- Closes one end of a dry electronics housing on an underwater vehicle, and passes its cables. 48 a year.
- Works at 1,000 m in sea water: 10.06 MPa outside, air inside.
- Housing tube: 130 mm outside. Its bore is 110 mm for the first 30 mm from the end face. That face has twelve M5 threads on a 120 mm circle.
- Seven ports for M12 × 1.5 connectors, whose locking sleeves are up to 22 mm across and are turned by hand. Leads pass through to the inside. On the cap that carries the tray, the centre port takes a vent plug instead, behind a 6 mm hole in the tray's foot. It relieves the housing at 0.5 bar, should water have leaked in at depth, and is taken out before the screws of either cap.
- Inner face: on one of each housing's two caps, carries an equipment tray on two M5 screws, 24 mm apart and 4 mm below the axis.
- The crew must be able to draw the cap out on deck with hand tools, although its seals grip.

At depth the sea pushes the cap in with 10.06 × 9,500 mm² = 96 kN. A 130 mm flange passes this straight to the tube's end, so the twelve screws only hold the cap in handling, and against the 0.5 bar that the vent plug can leave in a housing that has leaked: 0.05 × 9,500 = 475 N, or 40 N each.

The cap is solid: a 22 mm flange and a 28 mm plug. As a plain disc 50 mm thick it would see about 15 MPa. Across three ports in line that becomes about 22 MPa, well within 6061-T6.

The plug is 109.9 mm across and has two grooves for 3.5 mm O-rings, each squeezed by a fifth. The second ring backs up the first. Plug and grooves are turned in one chucking, so they run true to each other.

Six ports lie on a 35 mm radius and one in the centre. All neighbours are then 35 mm apart, which leaves at least 13 mm between sleeves for fingers. Two M5 jacking threads in the flange push against the tube's end and draw the cap. Hard anodising protects it from the sea.

The model, in build123d:

```python
"""Pod cap."""

import math
from build123d import *

SIDES = (-1, 1)
PITCH = {3: 0.5, 4: 0.7, 5: 0.8, 6: 1, 8: 1.25, 10: 1.5, 12: 1.75, 20: 2.5}
CLEAR = {3: 3.4, 4: 4.5, 5: 5.5, 6: 6.6, 8: 9, 10: 11, 12: 13, 20: 21}
FINE = 1.5
SEAL_GROOVE = {2: (1.5, 2.8), 2.5: (2, 3.4), 3.5: (2.75, 4.8)}  # O-ring cord: depth, width
LEAD = 0.5
CAP_PLAY = 0.1
PORT_D = 12
PORT_DEPTH = 15
POD_D = 130
POD_BORE = 108
POD_FLANGE = 22
POD_PORTS, POD_PORT_R, CAP_SCREWS, CAP_PLUG = 6, 35, 12, 28
JACK_TURN, JACK_THREAD = 15, 10  # two M5 holes in each flange jack the cap out
TRAY_DROP = 23
TRAY_SCREW = (12, 19)
TANK_SCREWS = 6
TANK_EARTH = (0, -66)


def ring(radius, count, start=0):
    return [(radius * math.cos(a), radius * math.sin(a)) for a in (math.radians(start + 360 * k / count) for k in range(count))]


def half_section(*points):
    """Sketch to revolve about Z, from (diameter, z) corners; a third number chamfers that corner."""
    corners = []
    for before, (d, z, *chamfer_size), after in zip(points[-1:] + points[:-1], points, points[1:] + points[:1]):
        here = Vector(d / 2, z)
        corners += [here + (Vector(p[0] / 2, p[1]) - here).normalized() * chamfer_size[0] for p in (before, after)] if chamfer_size else [here]
    with BuildSketch(Plane.XZ) as sketch:
        Polygon(*corners, align=None)
    return sketch.sketch


def bore(d, depth):
    """A plain hole down from each location."""
    Cylinder(d / 2, depth, align=(Align.CENTER, Align.CENTER, Align.MAX), mode=Mode.SUBTRACT)


def tapped(d, depth, pitch=None, drilled=None):
    """A tapped hole down from each location, with its core hole running on."""
    pitch = pitch or PITCH[d]
    bore(d, depth)
    bore(d - pitch, drilled or depth + math.ceil(2 * pitch))


def port(drilled):
    tapped(PORT_D, PORT_DEPTH, FINE, drilled)


def sleeve(inner, outer, z0, z1, mode=Mode.ADD):
    revolve(half_section((inner, z0), (outer, z0), (outer, z1), (inner, z1)), Axis.Z, mode=mode)


def seal_groove(d, z, cord, inside=False):
    depth, width = SEAL_GROOVE[cord]
    sleeve(*((d - 1, d + 2 * depth) if inside else (d - 2 * depth, d + 1)), z - width / 2, z + width / 2, Mode.SUBTRACT)


def on(z, points, flip=False):
    """Places on the plane z, looking up or down."""
    return Locations(*(Pos(x, y, z) * Rot(180 * flip, 0, 0) for x, y in points))


def cap_screws(d):
    return ring(d / 2 - 5, CAP_SCREWS if d == POD_D else TANK_SCREWS)


CAP_SEALS = (-8, -19)
POD_PORT_AT = [*ring(POD_PORT_R, POD_PORTS, 30), (0, 0)]
TRAY_FIX = [(s * TRAY_SCREW[0], TRAY_SCREW[1] - TRAY_DROP) for s in SIDES]
d = POD_D
inner = POD_BORE
flange = POD_FLANGE
ports = POD_PORT_AT
boss = None

plug = inner + 2 - CAP_PLAY
with BuildPart() as cap:
    revolve(half_section((0, flange), (d, flange, LEAD), (d, 0, LEAD), (plug, 0), (plug, -CAP_PLUG, 1.5), (0, -CAP_PLUG)), Axis.Z)
    for z in CAP_SEALS:
        seal_groove(inner + 2, z, 3.5)
    with on(flange, cap_screws(d)):
        bore(CLEAR[5], flange)
    with on(flange, ring(d / 2 - 5, 2, JACK_TURN)):
        CounterBoreHole(5 / 2, CLEAR[5] / 2, flange - JACK_THREAD, flange)
    with on(flange, ports):
        port(flange + CAP_PLUG)
    if boss:
        with on(-CAP_PLUG, [(0, 0)]):
            Cylinder(boss[0] / 2, boss[1], align=(Align.CENTER, Align.CENTER, Align.MAX))
        with on(-CAP_PLUG - boss[1], [(0, 0)], flip=True):
            tapped(12, 24)
        with on(-CAP_PLUG, [TANK_EARTH], flip=True):
            tapped(3, 9)
    else:
        with on(-CAP_PLUG, TRAY_FIX, flip=True):
            tapped(5, 12)

result = cap.part
```
